Behind a cross belt, an upright wall must stop ration that a tub throws backwards, and carry a few fittings; 40 a year. It stands on a 40 mm wide steel ledge, 2,320 mm long. Take the middle of its foot as datum. A removable hood laps its rear face and is held by six M6 screws from behind, at ±220, ±660 and ±1,100 mm across and 310 mm up; the hood's roof lies 330 mm up. Two emergency-stop boxes sit on the rear face at ±850 mm, 200 mm up, each held by two M5 screws from the front, 60 mm above and below its centre. A camera's pad is welded on at the middle, 200 mm up. Feed of 420 kg/m³ may heap to the top. The wall is washed with the vehicle.

Heaped feed, taken as a fluid, presses with 1.36 kPa at the foot. On a wall 330 mm high that is 25 N m per metre, or 9 MPa in 4 mm sheet. So a flat S235 plate, 2,300 × 330 mm, needs no ribs or folds, and welding its foot to the ledge keeps it straight.

The height meets the underside of the hood's roof. The hood's screws come from behind, while belt and feed bar the way to loose nuts in front, so the plate has six 8.7 mm holes for self-clinching M6 nuts. They sit 20 mm below the top edge, in the middle of a 40 mm lap.

Each stop box has two plain 5.5 mm holes. The camera pad needs none, as it is welded on. The outline and plain holes are laser-cut, the nuts' holes are drilled, and nothing is bent. Washing would rust bare S235, so the plate is painted once it is welded.

CAD program (build123d, mm):

```python
"""Feed guard, drawn lying flat: from the middle of its foot, y runs up the wall and z from its front face to its rear."""

from functools import cache
from build123d import *

GUARD_T = 4
GUARD_H = 330
GUARD_L = 2300
REAR_STOP = (850, 200)
PORT_HOOD_LAP = 40
GUARD_BOLTS = [(440 * (k - 2.5), GUARD_H - PORT_HOOD_LAP / 2) for k in range(6)]
STOP_SCREWS = [(0, -60), (0, 60)]
CLINCH_HOLE = 8.7  # for a self-clinching nut M6
CLEAR = {3: 3.4, 5: 5.5, 6: 6.6, 8: 9, 10: 11, 12: 13.5, 14: 15.5, 16: 17.5, 20: 22}
CUT = Mode.SUBTRACT
SIDES = (1, -1)


def shifted(points, u, v):
    return [(x + u, y + v) for x, y in points]


def holes(d, points):
    with Locations(*points):
        Circle(d / 2, mode=CUT)


@cache
def make_feed_guard():
    with BuildPart() as part:
        with BuildSketch():
            Rectangle(GUARD_L, GUARD_H, align=(Align.CENTER, Align.MIN))
            holes(CLINCH_HOLE, GUARD_BOLTS)
            for s in SIDES:
                holes(CLEAR[5], shifted(STOP_SCREWS, s * REAR_STOP[0], REAR_STOP[1]))
        extrude(amount=GUARD_T)
    return part.part


result = make_feed_guard()
```
